In a robot's forearm drive, a servo motor turns a gear wheel through this pinion. The motor is changed in the field, so the pinion slides into mesh blind, along its axis.

Distances are from the motor's mounting face.

- Motor shaft: plain, 14 mm, ending at 25 mm, with a 4 mm cross hole at 16 mm. The motor's own shoulder fills the first 6 mm.
- The pinion passes a 26 mm hole in a cover that ends at 12 mm.
- Wheel: 84 teeth, module 0.8, 20°, profile shift −0.35, at 38.4 mm centres, for 7:1. With its sprung ring it spans 38 to 50.8 mm and is 68.2 mm across. While the motor is out, a 4 mm pin through a grease port holds the teeth of wheel and ring in line.
- Peak torque 2.1 N m, both ways; the ring adds 150 N on the back flanks.
- Runs in grease.
- 800 are needed yearly.

Ratio and centres leave 12 teeth with a shift of +0.35, which also avoids undercut. The blank is turned from 16MnCr5, hobbed, and case-hardened on teeth, neck and shoulder.

A 22 mm hub slips over the shaft and passes the cover's hole with 2 mm all round. It must end before the wheel, so it stops at 28 mm. From there a neck of 8.1 mm, just under the teeth's root, lets the hob run out. The hub stands 6.9 mm above the root, so beside a square corner a 32 mm hob at full depth would need √(6.9 × 25.1) = 13.2 mm, and it has 10. The hub's front corner therefore has a 4 mm chamfer at 45°, which clears that hob by 0.3 mm and leaves 1.8 mm of wall at the end of the bore. Bending at the neck is about 6.5 N m over 52 mm³, or 125 MPa, so a 2.5 mm radius blends it into the hub.

Full teeth run from 38 to 51 mm and cover wheel and ring. The last 1.5 mm is a cone that leads the pinion in past the tips of the wheel's teeth. It can't turn the pinion, which has to be turned a little as it goes in, until its teeth drop into the gaps.

The shaft has no keyway, so a 4 mm pin goes across. Each end carries 2.1/0.014 = 150 N, which is 12 MPa.

CAD program (CadQuery, mm):

```python
"""J4 pinion."""

import math
import cadquery as cq

LEAD_IN = 0.5
BACKLASH = 0.06  # modules off each tooth
PINION_LEAD_IN = 1.5

# The motor's pilot and shaft
pilot_high = 3
d, long = 14, 25

# The gear
module, teeth, shift = 0.8, 12, 0.35
gear_start, gear_end = 38, 52.5
tip_d = module * (teeth + 2 + 2 * shift)

# The dowel across the hub
pin_d, pin_z = 4, 16

start, hub = pilot_high + 3, 22
neck, blend, shoulder = 8.1, 2.5, long + 3
bevel = 4  # on the hub's front corner, so that a 32 mm hob runs out clear of it


def flank(module, teeth, shift=0, backlash=BACKLASH):
    """Radius and half angle of an involute tooth at its root, at the start, middle and end of its flank."""
    pressure = math.radians(20)
    pitch = module * teeth / 2
    base, root, tip = pitch * math.cos(pressure), pitch + module * (shift - 1.25), pitch + module * (shift + 1)

    def involute(r):
        return math.degrees(math.tan(math.acos(base / r)) - math.acos(base / r))

    half = math.degrees((math.pi / 2 + 2 * shift * math.tan(pressure) - backlash) / teeth) + involute(pitch)
    start = max(base, root)
    return [(root, half - involute(start))] + [(r, half - involute(r)) for r in (start, 0.6 * start + 0.4 * tip, tip)]


def spot(p, k, way):
    """A point of the flank on that side of tooth k."""
    angle = math.radians(360 * k / teeth + way * p[1])
    return p[0] * math.cos(angle), p[0] * math.sin(angle)


# Turned blank, with the bore for the motor shaft and the cove behind the neck
cove_r, cove_z = neck / 2 + blend, shoulder + blend
pinion = (
    cq.Workplane("XZ")
    .moveTo(0, long + 0.5)
    .lineTo(d / 2, long + 0.5)
    .lineTo(d / 2, start + LEAD_IN)
    .lineTo(d / 2 + LEAD_IN, start)
    .lineTo(hub / 2, start)
    .lineTo(hub / 2, shoulder - bevel)
    .lineTo(hub / 2 - bevel, shoulder)
    .lineTo(cove_r, shoulder)
    .threePointArc(
        (cove_r - blend * math.sqrt(0.5), cove_z - blend * math.sqrt(0.5)),
        (neck / 2, cove_z),
    )
    .lineTo(neck / 2, gear_start)
    .lineTo(tip_d / 2, gear_start)
    .lineTo(tip_d / 2, gear_end - PINION_LEAD_IN)
    .lineTo(tip_d / 2 - PINION_LEAD_IN, gear_end)
    .lineTo(0, gear_end)
    .close()
    .revolve(360, (0, 0), (0, 1))
)

# Reamed hole for the dowel
pin_hole = cq.Workplane("YZ").moveTo(0, pin_z).circle((pin_d - 0.02) / 2).extrude(hub, both=True)
pinion = pinion.cut(pin_hole)

# Hobbed teeth; one tooth points along x
root, foot, middle, tip = flank(module, teeth, shift)
beyond = (tip[0] + module, tip[1])
gap = (
    cq.Workplane("XY", origin=(0, 0, gear_start))
    .moveTo(*spot(foot, 0, 1))
    .threePointArc(spot(middle, 0, 1), spot(tip, 0, 1))
    .lineTo(*spot(beyond, 0, 1))
    .lineTo(*spot(beyond, 1, -1))
    .lineTo(*spot(tip, 1, -1))
    .threePointArc(spot(middle, 1, -1), spot(foot, 1, -1))
    .lineTo(*spot(root, 1, -1))
    .lineTo(*spot(root, 0, 1))
    .close()
    .extrude(gear_end - gear_start)
)
for k in range(teeth):
    pinion = pinion.cut(gap.rotate((0, 0, 0), (0, 0, 1), 360 * k / teeth))

result = pinion
```
